Under the nose of a quadcopter hangs a crosswise radio antenna, 3.4 g, a rod of 4.5 mm. Two of these parts carry it, one each side.

Set the datum on the axis of a 5 mm aluminium bar that runs parallel to the antenna; y rearward, z up. The antenna's axis is at y -4, z -8.5. A carbon plate begins at y 6 and occupies z -4.5 to -2; a window opens in it 3.5 mm behind that edge. Sideways there is 5.5 mm of room, between the antenna's centre block and a cage plate. The part must hold without screws or glue, must not turn on the bar, and should give when the nose lands on rubble. It also keeps the half-built cage on the plate during assembly. Make 800 a year.

Three grips in one soft piece do this without hardware: an eye for the bar, an eye for the antenna, and a fork over the plate's edge. The fork is what stops it turning.

TPU grips and springs back after a landing. Every feature runs straight through the clip's width, so it moulds simply. The outline and the fork have 0.6 degrees of draft, which takes 0.1 mm off the eyes' outside at one face and off the slot at the other. The eyes are straight, and the soft clip is pushed off their pins. At 5 mm wide it leaves 0.5 mm of the sideways room.

Each grip is 0.4 mm tight: 4.6 mm on the bar, 4.1 mm on the antenna, and a 2.1 mm slot on the 2.5 mm plate. The eyes are 7.6 mm outside, so their walls are 1.5 mm and 1.75 mm, thin enough to stretch over. The fork's jaws reach 2 mm on to the plate and stop short of the window. A belt-shaped outline joins all three, with no thin neck to tear.

The part in CadQuery (millimetres):

```python
"""Antenna clip. TPU. One eye grips the low cross bar and one the dipole; the fork grips the main plate's nose.
Drawn with x rearward, y up and z across the clip's width; the bar's axis is at x -75.5, y 4.5."""

from math import asin, atan2, cos, hypot, sin
import cadquery as cq

PLATE_T = 2.5
STANDOFF_D = 5
NOSE_Y = -69.5
BAR_LOW = (-75.5, 4.5)
DIPOLE = (-79.5, -4)
DIPOLE_D = 4.5
CLIP_D, CLIP_W, CLIP_DRAFT, SLIP = 7.6, 5, 0.6, 0.3
CLIP_JAW = 2
CLIP_GRIP = 0.4


def belt(circles):
    """The closed outline of a belt round circles (x, y, r)."""
    runs = []
    for (x0, y0, r0), (x1, y1, r1) in zip(circles, circles[1:] + circles[:1]):
        a = atan2(y1 - y0, x1 - x0) - asin((r1 - r0) / hypot(x1 - x0, y1 - y0))
        runs.append(((x0 + r0 * sin(a), y0 - r0 * cos(a)), (x1 + r1 * sin(a), y1 - r1 * cos(a))))
    outline = cq.Workplane("XY").moveTo(*runs[0][0])
    for (_, end), (after, _) in zip(runs, runs[1:] + runs[:1]):
        outline = outline.lineTo(*end).tangentArcPoint(after, relative=False)
    return outline.close()


jaws = [(NOSE_Y + CLIP_JAW / 2, h, 1) for h in (1 - CLIP_JAW, PLATE_T + CLIP_JAW - 1)]
clip = belt([(*BAR_LOW, CLIP_D / 2), (*DIPOLE, CLIP_D / 2), *jaws]).extrude(CLIP_W, taper=CLIP_DRAFT)

fork = (
    cq.Workplane("XY", origin=(NOSE_Y - SLIP + CLIP_D / 2, PLATE_T / 2, CLIP_W))
    .placeSketch(cq.Sketch().rect(CLIP_D, PLATE_T - CLIP_GRIP).vertices().fillet(SLIP))
    .extrude(-CLIP_W, taper=CLIP_DRAFT)
)

clip = (
    clip.cut(fork)
    .copyWorkplane(cq.Workplane("XY", origin=(0, 0, CLIP_W)))
    .pushPoints([BAR_LOW])
    .hole(STANDOFF_D - CLIP_GRIP)
    .pushPoints([DIPOLE])
    .hole(DIPOLE_D - CLIP_GRIP)
)

result = clip
```
